Base plate of a 60 kg indoor robot with 20 kg of cargo; 1,000 a year. Datum: robot centre, front −y, angles from the front; millimetres. Underside 90 above the floor.

- Fit inside radius 243.
- Casters: M6, 42 squares at (±68,±163).
- Anti-tip wheels: M6 at (−15,±184), (−15,±212); 900 N upward.
- Suspension: M6 at (±150.5,−124), (±150.5,−100); stops M8 at (±80,−32).
- Deck posts: M8 at (±135,−150), (±136,−62), (±150,135).
- Clear drive units rising 14: tyres 170×45 at x=±190, brakes 84 across inboard to x=±151 with 80 levers, carriers 30×52 at x=±135, cables at x=±95.
- Clear sensors 46 wide, reaching in to radius 230, at 0, ±30, ±60, ±150, 180°.
- Skirt brackets: M4, radii 216 and 226, ±46°, ±134°.
- Light ring: M3, radius 232, ±15°, ±165°.
- Floor sensors: M3 pairs 22 apart, radius 218, ±12°, ±58°; M4 pairs 18 apart, radius 178, ±147°.
- Pass sensor leads at (0,−130), (±122,126); 13 hose at (186,118).

Almost everything bolts to this plate, so I want threads in the plate itself and no loose nuts. Steel 10 mm thick gives M8 more than a diameter of thread, and its weight sits low, where it steadies the robot. A flat laser-cut plate needs no tool or fold. The holes for M3 and M4 are too small for a laser in 10 mm steel, so they are drilled. The plate is then tapped, and its threads are plugged while it is powder coated.

The anti-tip load is the worst. Taking the rear strip as a beam between the posts at x ±150, 900 × 300 / 4 = 67,500 N mm acts on a section about 90 × 10 mm, which gives 45 MPa. The front strip is narrower, 62 mm between the lead slot and the sensor's notch. With its posts at x ±135, 900 × 270 / 4 = 60,750 N mm gives 59 MPa there. S235 is ample.

The disc has a radius of 240. Each wheel cut-out is stepped, from 32 mm wide at the cable to 200 mm at the tyre, so that it takes away only what each piece of the drive unit needs. Eight notches, 52 wide and 13 deep, clear the sensors by 3 mm. The deck posts get 9 mm clearance holes for screws from below. A 70 × 20 slot and two 24 mm holes pass the leads.

The model, in CadQuery:

```python
"""Chassis. Its underside is z = 0, which lies 90 above the floor."""

import math
import cadquery as cq

SKIRT_SCREW_ANGLES = (46, 134, 226, 314)
PORT_ANGLES, DOCK_ANGLE = (0, 30, 60, 150, 210, 300, 330), 180
RING_SCREW_ANGLES = (15, 165, 195, 345)
RING_SCREW_R = 232
HOSE_D = 13
OUTLET_AT = (186, 118)
CHASSIS_R, CHASSIS_T = 240, 10
SONAR_NOTCH, BUS_SLOT, BUS_SLOT_Y, BUS_HOLE, BUS_DROPS = (52, 13), (20, 70), -130, 24, [(-122, 126), (122, 126)]
BRACKET_SCREW_R = (216, 226)
WHEEL_D = 170
WHEEL_W = 45
TRACK = 380
BRAKE_D, BRAKE_W = 84, 16
BRAKE_LEVER = 80
SWING_HALF = 125
SWING_Y = -112
SWING_BUSH = (12, 9, 18, 1)
SWING_PLAY = 0.5
HANGER_BOLTS = [(24, -12), (24, 12)]
CARRIER_X = 135
CARRIER_SIZE = (30, 52, 30)
BUFFER_AT = [(-80, -32), (80, -32)]
CASTER_AT = [(x, y) for y in (-163, 163) for x in (-68, 68)]
CASTER_HOLES = 42
TIP_WHEELS = {"Front": (-196, 63), "Rear": (229, 40)}
TIP_FOOT_Y = 198
TIP_BOLTS = [(-15, -14), (-15, 14)]
CLIFF_ANGLES = (302, 348, 12, 58)
CLIFF_R = 218
CLIFF_HOLES = [(-11, 0), (11, 0)]
REAR_CLIFF_ANGLES = (213, 147)
CLIFF_BEND_R = 193
CLIFF_BOLTS = [(-9, 15), (9, 15)]
STANDOFF_AT = [(side * x, y) for x, y in ((135, -150), (136, -62), (150, 135)) for side in (-1, 1)]
CLEAR = {3: 3.4, 4: 4.5, 5: 5.5, 6: 6.6, 8: 9}
HANGER_X = SWING_HALF + SWING_PLAY + SWING_BUSH[3]
BRAKE_LEVER_AT = -(WHEEL_W + BRAKE_W + 1) / 2


def bearing(angle, r=0, p=(0, 0)):
    """A place turned by angle about the robot's axis, r out from it; 0 is straight ahead."""
    a = math.radians(angle)
    x, y = p[0], p[1] - r
    return x * math.cos(a) - y * math.sin(a), x * math.sin(a) + y * math.cos(a)


def square(pitch):
    return [(x, y) for x in (-pitch / 2, pitch / 2) for y in (-pitch / 2, pitch / 2)]


CASTER_BOLTS = [(x + i, y + j) for x, y in CASTER_AT for i, j in square(CASTER_HOLES)]
HANGER_HOLES = [(side * (HANGER_X + x), SWING_Y + y) for side in (-1, 1) for x, y in HANGER_BOLTS]
CLIFF_SCREWS = [bearing(a, CLIFF_R, p) for a in CLIFF_ANGLES for p in CLIFF_HOLES]
TIP_FEET = {end: (0, math.copysign(TIP_FOOT_Y, y)) for end, (y, _) in TIP_WHEELS.items()}
TIP_HOLES = [(x, foot + y) for _, foot in TIP_FEET.values() for x, y in TIP_BOLTS]
RING_SCREWS = [bearing(a, RING_SCREW_R) for a in RING_SCREW_ANGLES]
BRACKET_SCREWS = [bearing(a, r) for a in SKIRT_SCREW_ANGLES for r in BRACKET_SCREW_R]
CLIFF_BRACKET_SCREWS = [bearing(a, CLIFF_BEND_R, p) for a in REAR_CLIFF_ANGLES for p in CLIFF_BOLTS]

chassis = cq.Workplane("XY").circle(CHASSIS_R).extrude(CHASSIS_T)

# Notches for the motor's cable, the carrier, the brake, its lever and the wheel; the robot's cooling fan also draws its air through them
tyre = TRACK / 2 - WHEEL_W / 2
for inner, half in ((86, 16), (CARRIER_X - CARRIER_SIZE[0] / 2 - 5, CARRIER_SIZE[1] / 2 + 9), (tyre - BRAKE_W - 4, BRAKE_D / 2 + 8),
                    (TRACK / 2 + BRAKE_LEVER_AT - 5, BRAKE_LEVER - 6), (tyre - 5, WHEEL_D / 2 + 15)):
    notches = (
        cq.Workplane("XY")
        .pushPoints([(inner + 100, 0), (-inner - 100, 0)])
        .rect(200, 2 * half)
        .extrude(CHASSIS_T)
        .edges("|Z")
        .fillet(4)
    )
    chassis = chassis.cut(notches)

# Notches for the sensors in the skirt, and ways for their bus
sonar_notch = (
    cq.Workplane("XY")
    .center(0, -CHASSIS_R)
    .rect(SONAR_NOTCH[0], 2 * SONAR_NOTCH[1])
    .extrude(CHASSIS_T)
    .edges("|Z")
    .fillet(4)
)
for angle in (*PORT_ANGLES, DOCK_ANGLE):
    chassis = chassis.cut(sonar_notch.rotate((0, 0, 0), (0, 0, 1), angle))
chassis = chassis.pushPoints([(0, BUS_SLOT_Y)]).slot2D(BUS_SLOT[1], BUS_SLOT[0], 90).cutBlind(CHASSIS_T)

for d, points in (
    (BUS_HOLE, BUS_DROPS),
    (HOSE_D + 1, [OUTLET_AT]),
    (CLEAR[8], STANDOFF_AT),
    (CLEAR[3], CLIFF_SCREWS),
    (8, BUFFER_AT),
    (6, CASTER_BOLTS + HANGER_HOLES + TIP_HOLES),
    (4, BRACKET_SCREWS + CLIFF_BRACKET_SCREWS),
    (3, RING_SCREWS),
):
    chassis = chassis.pushPoints(points).circle(d / 2).cutBlind(CHASSIS_T)

result = chassis
```
